Under the 5 mm deck of a small load carrier, something must hold the deck down where a fold-out side wall is hinged. The hinge bracket stands on the deck and is held by two M8 screws, 484 mm from the vehicle's centreline and 28 mm apart along it. With the wall lowered and loaded, they pull up with 3.4 kN together. Heights from the ground: deck underside 861 mm, top of the floor below it 718 mm. Outboard, a plate's inner face stands at 564 mm from the centreline, from 725 to 813 mm high; above it, the side's edge flange lies under the deck from 522 mm outward. The screws' nuts are 13 mm across and hang 16 mm below the deck. Cables run lengthwise up to 370 mm from the centreline. The yearly need is 120.

The pull is vertical and its place is known, so a flat web straight below the bracket does the job: the deck can't lift without stretching it. It is laser cut from 4 mm 5052-H32 and welded to deck, floor and side plate. Even if only 60 mm of its width worked, 3.4 kN would make 14 MPa.

It stands midway between the two screws, which leaves 5.5 mm from each face to the nuts. It fills the height from 718 to 861 mm, and runs from 380 mm, clear of the cables, out to the side plate at 564. Above 813 mm the outer corner is cut at 45 degrees, so that its top ends at 516 mm, 6 mm short of the edge flange. There are no bends or holes: the welds locate it and carry the load.

The model, in build123d:

```python
"""Rack web."""

from functools import cache
from build123d import *

HULL_X = 570
FLOOR_Z = 715
SKIN_T = 3
DECK_Z = 866
DECK_T = 5
UNDER_DECK = DECK_Z - DECK_T
NAME_H = 68
NAME_Z = 769
WEB_X, WEB_T = 380, 4  # under each rack bracket


@cache
def make_rack_web():
    """Ties the deck under a rack bracket to the side and the floor."""
    side, floor, knee = HULL_X - 2 * SKIN_T, FLOOR_Z + SKIN_T, NAME_Z + NAME_H / 2 + 10
    with BuildPart() as web:
        with BuildSketch():
            Polygon((WEB_X, floor), (side, floor), (side, knee), (side - (UNDER_DECK - knee), UNDER_DECK), (WEB_X, UNDER_DECK), align=None)
        extrude(amount=WEB_T)
    return web.part


result = make_rack_web()
```
